A robot's shoulder turns in two angular-contact bearings, 50 × 65 × 7 mm, matched for preload. This ring keeps their outer rings apart.

Both bearings sit in one 65 mm bore. The lower one starts at height 0 and the upper one ends at 28 mm. A second ring, 54.5 mm across, separates the inner rings and turns inside yours. The preload is right only if the two rings are equally long within 0.002 mm. The shoulder below the bearings has a 61 mm opening, which shows how far in the outer rings may be touched.

A cover clamps the stack with up to 9 kN. The ring must slip into the bore by hand, and it stays in there for life with a trace of grease. One per robot, 300 a year.

Two bearings of 7 mm in a 28 mm stack leave 14 mm for the ring. The exact length matters less than the match, so both faces are ground together with the inner ring's, and the two stay a pair from then on.

Stainless 303 turns easily from tube, grinds well and doesn't rust between grinding and assembly. It is passivated.

The outside is 64.9 mm, 0.1 mm under the bore, so it slips in without tilting a bearing. The inside is 61 mm, like the shoulder below: it touches only the outer rings and stays 3.25 mm clear of the turning ring. With 0.3 mm chamfers the end faces are 1.35 mm wide, or 267 mm². The clamp's 9 kN presses on them with 34 MPa, far below what the steel bears.

The part in build123d (millimetres):

```python
"""Outer spacer."""

from build123d import *

EDGE = 0.5  # broken edges and lead-ins
MAIN_BEARING = (50, 65, 7)
SPACER_H = 14


def corners(profile, edge=EDGE):
    """A turned section (diameter, z and perhaps its own chamfer), counter-clockwise, as radii with its outside corners chamfered."""
    points, out = [Vector(p[0] / 2, p[1]) for p in profile], []
    for k, here in enumerate(points):
        back, ahead = (points[k - 1] - here).normalized(), (points[(k + 1) % len(points)] - here).normalized()
        size = profile[k][2] if len(profile[k]) > 2 else edge * (here.X > 0 and ahead.cross(back).Z > 0.99)
        out += [here + back * size, here + ahead * size] if size else [here]
    return [(p.X, p.Y) for p in out]


def section(profile, edge=EDGE):
    with BuildSketch(Plane.XZ) as half:
        Polygon(*corners(profile, edge), align=None)
    return half.sketch


def tube(bore, outside, height):
    return [(bore, 0), (outside, 0), (outside, height), (bore, height)]


OUTER_SPACER = tube(61, MAIN_BEARING[1] - 0.1, SPACER_H)

with BuildPart() as spacer:
    revolve(section(OUTER_SPACER, 0.3), Axis.Z)

result = spacer.part
```
